A quadcopter's landing skid is a 7 mm tube lying level, its axis 5.8 mm above the ground, and a 6 mm tubular leg rises from it at right angles, leaning 35° from upright. Design the joint between them. Measured along the leg from the skid's axis, the leg's end stands 4.75 mm up, and a 1.7 x 12 mm screw, parallel to the skid, crosses the leg at 10.5 mm. The skid passes right through and is bonded. The joint itself must not touch flat ground. On landing the skid is pushed up with 20 N, centred 16 mm to one side of the leg along the skid. Make 100,000 a year, the same part for left and right.

The off-centre landing load twists the joint with 20 x 16 = 320 N mm, so the sleeve on the skid is 16 mm long: the couple is then about 20 N end to end. It is no more than 9.9 mm across, which keeps it about 0.9 mm off the ground.

I mould it in PA6-GF30, opening the mould along the skid. Skid bore and screw holes then draw with the two halves, and only the leg's seat needs a side core. The skid bore is 7.15 mm in the middle and widens slightly to both ends, with lead-ins.

The leg's seat is 6.15 mm across in an 8.6 mm sleeve, and holds the leg over 9 mm. Its floor lies 0.25 mm below the leg's end, so the screw sets the height. One lug seats the screw's head 4.7 mm from the axis. The other runs out to 7.4 mm, to give the thread about 4 mm of plastic. The screw also keeps the round leg from turning: as the leg leans, 320 x sin 35° = 184 N mm of the landing's twist acts about the leg's own axis, which shears the screw with 184 / 6 = 31 N on each side of the leg.

CAD program (CadQuery, mm):

```python
"""Tee. The origin is on the skid's axis; z runs up the leaning leg, and y along the skid."""

import math
import cadquery as cq

DRAFT = 1
PLAY = 0.1
SLIP = 0.15  # a tube in a moulded seat
END_PLAY = 0.25  # under a tube's end, so that its cross screw places it
LEAD_IN = 0.3
SCREW_PILOT = 1.35
SCREW_CLEAR = 1.9
BOSS_D = 4
STRUT_D = 6
SKID_D = 7
STRUT_FOOT = 4.75
TEE_FLOOR = STRUT_FOOT - END_PLAY
SOCKET_D = 8.6
TEE_D = 9.6
TEE_LENGTH = 16
TEE_MOUTH = 14
STRUT_SCREWS_AT, LUG_SEAT, LUG_END = (10.5, 41.2), 4.7, 7.4


def slope(angle):
    return math.tan(math.radians(angle))


def turned(points, z=0):
    """A solid turned about the line along y at height z, from its (y, radius) profile."""
    return cq.Workplane("YZ", origin=(0, 0, z)).polyline(points).close().revolve(360, (0, 0), (1, 0))


def mouth(d, at, inward):
    """The lead-in of a bore."""
    start = cq.Vector(*at) - cq.Vector(*inward) * LEAD_IN
    return cq.Solid.makeCone(d / 2 + 2 * LEAD_IN, d / 2 - LEAD_IN, 3 * LEAD_IN, start, cq.Vector(*inward))


half = TEE_LENGTH / 2
screw_at = STRUT_SCREWS_AT[0]

skid_sleeve = turned([
    (-half, 0),
    (-half, TEE_D / 2),
    (0, TEE_D / 2 + half * slope(DRAFT)),
    (half, TEE_D / 2),
    (half, 0),
])

# A sleeve along z with the lugs of its cross screw.
strut_socket = cq.Workplane("XY").circle(SOCKET_D / 2).extrude(TEE_MOUTH)
lug_r = (BOSS_D - 0.2) / 2
lugs = turned([
    (-LUG_SEAT, 0),
    (-LUG_SEAT, lug_r),
    (0, lug_r + LUG_SEAT * slope(DRAFT)),
    (0, lug_r + LUG_END * slope(DRAFT)),
    (LUG_END, lug_r),
    (LUG_END, 0),
], screw_at)

skid_r = (SKID_D + SLIP) / 2
skid_bore = turned([
    (-TEE_LENGTH, 0),
    (-TEE_LENGTH, skid_r + TEE_LENGTH * slope(DRAFT / 2)),
    (0, skid_r),
    (TEE_LENGTH, skid_r + TEE_LENGTH * slope(DRAFT / 2)),
    (TEE_LENGTH, 0),
])

strut_bore = (
    cq.Workplane("XY", origin=(0, 0, TEE_FLOOR))
    .circle((STRUT_D + SLIP) / 2)
    .extrude(TEE_MOUTH + 1 - TEE_FLOOR)
)

cross_plane = cq.Workplane("XZ", origin=(0, 0, screw_at))
clear_hole = cross_plane.circle(SCREW_CLEAR / 2).extrude(LUG_SEAT + 1)
pilot_hole = cross_plane.circle(SCREW_PILOT / 2).extrude(-(LUG_END + 1))

tee = (
    skid_sleeve
    .union(strut_socket)
    .union(lugs)
    .cut(skid_bore)
    .cut(mouth(SKID_D + SLIP + PLAY, (0, half, 0), (0, -1, 0)))
    .cut(mouth(SKID_D + SLIP + PLAY, (0, -half, 0), (0, 1, 0)))
    .cut(strut_bore)
    .cut(mouth(STRUT_D + SLIP, (0, 0, TEE_MOUTH), (0, 0, -1)))
    .cut(clear_hole)
    .cut(pilot_hole)
)

result = tee
```
